Sealed housing between a crawler's roll shaft and its tilting camera. Datum: where roll and tilt axes cross; x aft, z up.

- Tilt shaft: 10 mm, upright. Upper bearing 15 x 4 mm from z = 15, seal 14 x 3 mm above it; a 13.5 mm hub skirt dips to z = 23.3. Hubs start at z = ±25.5.
- Camera: its flat back, 25 mm from the tilt axis, swings 90 degrees each way.
- Roll shaft: 20 mm, tip at x = 38; M5 lock screw from the side at x = 43.5; 3 mm dowel at z = -7; keyed 8 mm plug. Fixed collar at x = 52.5.
- Tilt drive and circuit board hang from z = 14, on M2 screws and 2 mm dowels; the motor reaches x = 33.5.
- Hatch below: spigot 50 x 34 mm, four M2.5 screws.
- Lamp socket M5 x 0.5 on top, x = 32.5.
- 0.5 bar of water. 200 yearly.

The camera's back sweeps round the tilt axis at 25 mm, and that draws the outline. The body is 48 mm wide, 1 mm clear with the camera turned fully aside. In front it narrows to a 39 mm tongue with 13 mm corners, which stay within 23.3 mm of the axis.

The neck is one piece of 6061, hollowed from below, so a single hatch closes everything. The cell is 34 mm wide, with 7 mm walls at the back and 2.75 mm in the tongue. Behind the motor its corner is set back 1 mm. The 11 mm roof holds the upper bearing and seal, bored from inside, and the threads for drive and board.

At the back a 13 mm deep socket takes the roll shaft. A 2.5 mm wall remains between socket and cell, with the plug's keyed bore and the dowel's hole through it. The lock screw's head is sunk 5.2 mm in the flank, over a recess for an O-ring. The back ends at x = 51, 1.5 mm off the collar. The part is tumbled and anodised.

CAD program (FreeCAD, mm):

```python
"""Neck."""

import FreeCAD as App
import Part
from FreeCAD import Vector
from math import sqrt

PITCH = {1.6: 0.35, 2: 0.4, 2.5: 0.45, 3: 0.5, 4: 0.7, 5: 0.8, 6: 1, 8: 1.25}
PORT = (5, 0.5)
LEAD_IN = 0.5
EDGE = 0.8
PILOT = 0.05  # play of the dowel in its hole
SEAT = 0.01  # off the seat of a bearing that has a shoulder on one side only
FLOAT = 0.2  # gap between the hatch's spigot and the ledge above it
SCREW_RECESS = (2.4, 0.8)
BEARINGS = {"6002": (15, 32, 9), "6901": (12, 24, 6), "608": (8, 22, 7), "6800": (10, 19, 5), "6700": (10, 15, 4), "6802": (15, 24, 5), "6902": (15, 28, 7), "6804": (20, 32, 7)}  # ISO 15
ROLL_D = 20
ROLL_BORE = 8
NECK_BACK, NECK_W, NECK_H, NECK_R, TONGUE_W, TONGUE_TIP, TONGUE_R, SHOULDER_X, SHOULDER_R = 51, 48, 50, 4, 39, 21, 13, 8, 6.5
SOCKET_DEPTH, LOCK_X, LOCK_SINK, LOCK_HEAD, LOCK_HOLE, NECK_PORT_X = 13, 43.5, 5.2, 9.5, 5.3, 32.5
HEAD_INSERT = (ROLL_BORE, 12)
INSERT_KEY = (2, 5.2, 3)
CLIP_ROOM = (10, 1)
HEAD_DOWEL, HEAD_DOWEL_AT = (3, 16), (0, -7)  # half of it stands out of the roll shaft, and clocks the head before the contacts meet
CELL_X, CELL_W, CELL_TOP, CELL_R, MOUTH_X, MOUTH_R = (-9.5, 35.5), 34, 14, 4.2, (-11.5, 38.5), 6
MOTOR_ROOM = 1  # the cell's corner behind the tilt motor is set back so far
HATCH_T = 3
HATCH_LIP = 1.5
HATCH_BACK = 48
HATCH_SCREWS = [(x, s * y) for x, y in ((-15.5, 7), (44, 13.5)) for s in (-1, 1)]
NECK_BOARD_SCREWS = [(-5.2, 12.7), (31.2, 12.7)]
TILT_D = 10
TILT_SPAN = 15
TILT_SEAL = (10, 14, 3)
ANGLE_SCREWS, ANGLE_DOWELS = [(14, 2.7), (23, 2.7)], [(11.5, 12.5), (24.5, 12.5)]
SKIRT_ROOM = (14.5, 2)


def facing(normal, at=0):
    """The plane square to a side of a piece, with that coordinate: (x, y) on top, (x, z) on the flanks, (y, z) on the ends.
    One of the two runs backward on -Z, +Y and -X."""
    x_dir, z_dir = {"+Z": ((1, 0, 0), (0, 0, 1)), "-Z": ((1, 0, 0), (0, 0, -1)), "-Y": ((1, 0, 0), (0, -1, 0)), "+Y": ((1, 0, 0), (0, 1, 0)),
                    "+X": ((0, 1, 0), (1, 0, 0)), "-X": ((0, -1, 0), (-1, 0, 0))}[normal]
    x, z = Vector(*x_dir), Vector(*z_dir)
    return App.Placement(Vector(*[abs(c) * at for c in z_dir]), App.Rotation(x, z.cross(x), z, "ZXY"))


def flipped(points):
    return [(u, -v) for u, v in points]


SOCKET_FLOOR = NECK_BACK - SOCKET_DEPTH
HATCH_Z = -NECK_H / 2 + HATCH_T


def panel(plane, u, v, radius):
    """A rectangle with round corners between the limits u and v; a single number is a width about the middle."""
    (u0, u1), (v0, v1) = ((-w / 2, w / 2) if isinstance(w, (int, float)) else w for w in (u, v))
    r = radius
    k = r * (1 - sqrt(0.5))
    outline = [
        Part.LineSegment(Vector(u0 + r, v0), Vector(u1 - r, v0)),
        Part.Arc(Vector(u1 - r, v0), Vector(u1 - k, v0 + k), Vector(u1, v0 + r)),
        Part.LineSegment(Vector(u1, v0 + r), Vector(u1, v1 - r)),
        Part.Arc(Vector(u1, v1 - r), Vector(u1 - k, v1 - k), Vector(u1 - r, v1)),
        Part.LineSegment(Vector(u1 - r, v1), Vector(u0 + r, v1)),
        Part.Arc(Vector(u0 + r, v1), Vector(u0 + k, v1 - k), Vector(u0, v1 - r)),
        Part.LineSegment(Vector(u0, v1 - r), Vector(u0, v0 + r)),
        Part.Arc(Vector(u0, v0 + r), Vector(u0 + k, v0 + k), Vector(u0 + r, v0)),
    ]
    face = Part.Face(Part.Wire([c.toShape() for c in outline]))
    return face.transformed(plane.toMatrix())


def oblong(plane, centre, length, width, rotation=0):
    r = width / 2
    a = length / 2 - r
    outline = [
        Part.LineSegment(Vector(-a, -r), Vector(a, -r)),
        Part.Arc(Vector(a, -r), Vector(a + r, 0), Vector(a, r)),
        Part.LineSegment(Vector(a, r), Vector(-a, r)),
        Part.Arc(Vector(-a, r), Vector(-a - r, 0), Vector(-a, -r)),
    ]
    face = Part.Face(Part.Wire([c.toShape() for c in outline]))
    place = App.Placement(Vector(*centre), App.Rotation(Vector(0, 0, 1), rotation))
    return face.transformed((plane * place).toMatrix())


def holes(plane, points, d, depth, lead=0):
    """Holes into the face that the plane looks out of, with a lead-in chamfer."""
    tools = []
    for u, v in points:
        tools.append(Part.makeCylinder(d / 2, depth, Vector(u, v, -depth)))
        if lead:
            tools.append(Part.makeCone(d / 2, d / 2 + lead, lead, Vector(u, v, -lead)))
    return [tool.transformed(plane.toMatrix()) for tool in tools]


def tapped(plane, points, d, depth):
    """Blind threads, with the tap drill running on below them."""
    drill = round(d - PITCH[d] + 0.001, 1) if d > 2.5 else d - PITCH[d]
    return holes(plane, points, d, depth) + holes(plane, points, drill, depth + 1.7 * PITCH[d])


def ring_recess(plane, points, bore):
    return holes(plane, points, bore + SCREW_RECESS[0], SCREW_RECESS[1])


def insert_key(plane):
    """Outline of the plug's key, toward the plane's +Y; on the socket's floor that is up, the part's +Z."""
    width, reach, _ = INSERT_KEY
    return oblong(plane, (0, reach - width), 2 * width, width, 90)


def neck_mouth(z, gap=0):
    return panel(facing("+Z", z), (MOUTH_X[0] + gap, MOUTH_X[1] - gap), CELL_W - 2 * gap, MOUTH_R - gap)


def upright_edges(shape, x):
    """The edges along Z that stand at x."""
    return [e for e in shape.Edges if abs(e.CenterOfMass.x - x) < 1e-3 and e.BoundBox.ZLength > 1]


def hatch_room():
    front = -TONGUE_TIP + HATCH_LIP
    width = TONGUE_W - 2 * HATCH_LIP
    room = Part.makeBox(HATCH_BACK - front, width, HATCH_T, Vector(front, -width / 2, -NECK_H / 2))
    room = room.makeFillet(TONGUE_R - HATCH_LIP, upright_edges(room, front))
    return room.makeFillet(CELL_R, upright_edges(room, HATCH_BACK))


def tilt_seats(plane, depth):
    """Seats of a tilt bearing and its seal, cut from inside; depth is that of the bearing's seat."""
    return (holes(plane, [(0, 0)], BEARINGS["6700"][1] - SEAT, depth, LEAD_IN)
            + holes(plane, [(0, 0)], TILT_SEAL[1], depth + TILT_SEAL[2])
            + holes(plane, [(0, 0)], TILT_D + 0.5, NECK_H / 2))


step = (NECK_W - TONGUE_W) / 2
shoulder = SHOULDER_X + sqrt(SHOULDER_R ** 2 - (SHOULDER_R - step) ** 2)

# plan, with hollow shoulders that run out of the tongue's flanks
z = -NECK_H / 2
start = Vector(SHOULDER_X, TONGUE_W / 2, z)
end = Vector(shoulder, NECK_W / 2, z)
centre = Vector(SHOULDER_X, TONGUE_W / 2 + SHOULDER_R, z)
toward = (start + end) * 0.5 - centre
middle = centre + toward * (SHOULDER_R / toward.Length)


def mirrored(p):
    return Vector(p.x, -p.y, p.z)


plan = Part.Wire([
    Part.makePolygon([mirrored(start), Vector(-TONGUE_TIP, -TONGUE_W / 2, z), Vector(-TONGUE_TIP, TONGUE_W / 2, z), start]),
    Part.Arc(start, middle, end).toShape(),
    Part.makePolygon([end, Vector(NECK_BACK, NECK_W / 2, z), Vector(NECK_BACK, -NECK_W / 2, z), mirrored(end)]),
    Part.Arc(mirrored(end), mirrored(middle), mirrored(start)).toShape(),
])
neck = Part.Face(plan).extrude(Vector(0, 0, NECK_H))
neck = neck.makeFillet(TONGUE_R, upright_edges(neck, -TONGUE_TIP))
neck = neck.common(panel(facing("+X", -TONGUE_TIP), NECK_W, NECK_H, NECK_R).extrude(Vector(TONGUE_TIP + NECK_BACK, 0, 0)))

down = Vector(0, 0, -NECK_H)
roof, floor = facing("-Z", CELL_TOP), facing("+X", SOCKET_FLOOR)
cuts = [
    hatch_room(),
    neck_mouth(FLOAT - TILT_SPAN).extrude(down),
    Part.makeLoft([neck_mouth(HATCH_Z, -EDGE).OuterWire, neck_mouth(HATCH_Z + EDGE).OuterWire], True, True),
    panel(facing("+Z", CELL_TOP), CELL_X, CELL_W, CELL_R).extrude(down),
    oblong(facing("+Z", CELL_TOP), (CELL_X[1] - CELL_R + MOTOR_ROOM / 2, CELL_W / 2 - CELL_R), 2 * CELL_R + MOTOR_ROOM, 2 * CELL_R).extrude(down),
]
cuts += tilt_seats(roof, TILT_SPAN + BEARINGS["6700"][2] - CELL_TOP)
cuts += tapped(facing("-Z", HATCH_Z), flipped(HATCH_SCREWS), 2.5, 5.8)
cuts += tapped(roof, flipped(ANGLE_SCREWS) + NECK_BOARD_SCREWS, 2, 5.6)
cuts += holes(roof, flipped(ANGLE_DOWELS), 2, 4)
cuts += holes(facing("+Z", NECK_H / 2), [(NECK_PORT_X, 0)], PORT[0], NECK_H / 2 - CELL_TOP)
cuts += holes(facing("+X", NECK_BACK), [(0, 0)], ROLL_D, SOCKET_DEPTH, EDGE)
cuts += holes(facing("+Z", NECK_H / 2), [(0, 0)], *SKIRT_ROOM)
cuts += holes(floor, [(0, 0)], *CLIP_ROOM)
cuts += holes(floor, [(0, 0)], HEAD_INSERT[0], SOCKET_FLOOR - CELL_X[1])
cuts.append(insert_key(floor).extrude(Vector(CELL_X[1] - SOCKET_FLOOR, 0, 0)))
cuts += holes(floor, [HEAD_DOWEL_AT], HEAD_DOWEL[0] + PILOT, SOCKET_FLOOR - CELL_X[1])
cuts += holes(facing("-Y", -NECK_W / 2), [(LOCK_X, 0)], LOCK_HEAD, LOCK_SINK, 0.6)
cuts += holes(facing("-Y", -NECK_W / 2), [(LOCK_X, 0)], LOCK_HOLE, NECK_W / 2)
cuts += ring_recess(facing("-Y", LOCK_SINK - NECK_W / 2), [(LOCK_X, 0)], 5)
for tool in cuts:
    neck = neck.cut(tool).removeSplitter()

result = neck
Part.show(result)
```
